Pressing a button on our zither lowers a bar that carries a felt strip on to the strings. Design the bar for the middle row of buttons.

Heights are from the soundboard, lengths from the bar's middle. Bars stand 4.7 mm apart. Each end slides in a cell 3.3 mm wide, whose front is 139.5 mm and back wall 146.5 mm out. A lid stops the bar's top at 32 mm; the cell's floor is at 9 mm, and travel is 5 mm. Springs 143 mm out lift each end with 1 N.

Strings reach 133.4 mm out, with tops 12.6 to 13.5 mm up. The felt, 6 mm high, must hang 16 mm up at rest. The button sits over the middle, has a socket 3 mm deep, and its 10.5 mm head overhangs the next bars, which it must clear at full travel. A finger pushes with 15 N. 18,000 a year.

The pitch leaves room for only a thin bar, so stiffness must come from the metal and the height. Aluminium 5052-H32 strip, 3 mm thick, leaves 1.7 mm between bars. At 10 mm high, 15 N at mid-span on end supports would bend it 0.4 mm. It weighs 25 g, so the springs' 2 N lifts it briskly.

The bar is 292 mm long, with 0.5 mm of float at each end. Legs 6.5 mm wide reach 8 mm below it, making 18 mm of guided depth against tilting. They stay outside the outer strings, which they pass at full travel, and the felt lies between them.

A tang 5 mm wide rises 9 mm in the middle. With 3 mm inside the button, the head rides 6 mm above the next bars and still clears them by 1 mm when pressed.

At this volume the profile is blanked in one stroke. All corners are R1.5 for the die; tumbling and anodising finish it.

The model, in CadQuery:

```python
"""Chord bar."""

import cadquery as cq

BAR_W = 3
BAR_L = 292
BAR_H = 10
BAR_R = 1.5
LEG_W, LEG_H = 6.5, 8  # a leg at each end lengthens the bar's guide, and the felt lies between the two
TANG_W, TANG_H = 5, 9  # the tang carries the button clear of the next bars


def bar_corners(tang):
    """The bar in side view, from the middle of its underside: a leg at each end, and a tang on top."""
    end, leg, left, right = BAR_L / 2, BAR_L / 2 - LEG_W, tang - TANG_W / 2, tang + TANG_W / 2
    return [(-end, BAR_H), (-end, -LEG_H), (-leg, -LEG_H), (-leg, 0), (leg, 0), (leg, -LEG_H), (end, -LEG_H), (end, BAR_H),
            (right, BAR_H), (right, BAR_H + TANG_H), (left, BAR_H + TANG_H), (left, BAR_H)]


tang = 0

result = (
    cq.Workplane("XY")
    .polyline(bar_corners(tang))
    .close()
    .extrude(BAR_W)
    .edges("|Z")
    .fillet(BAR_R)
)
```
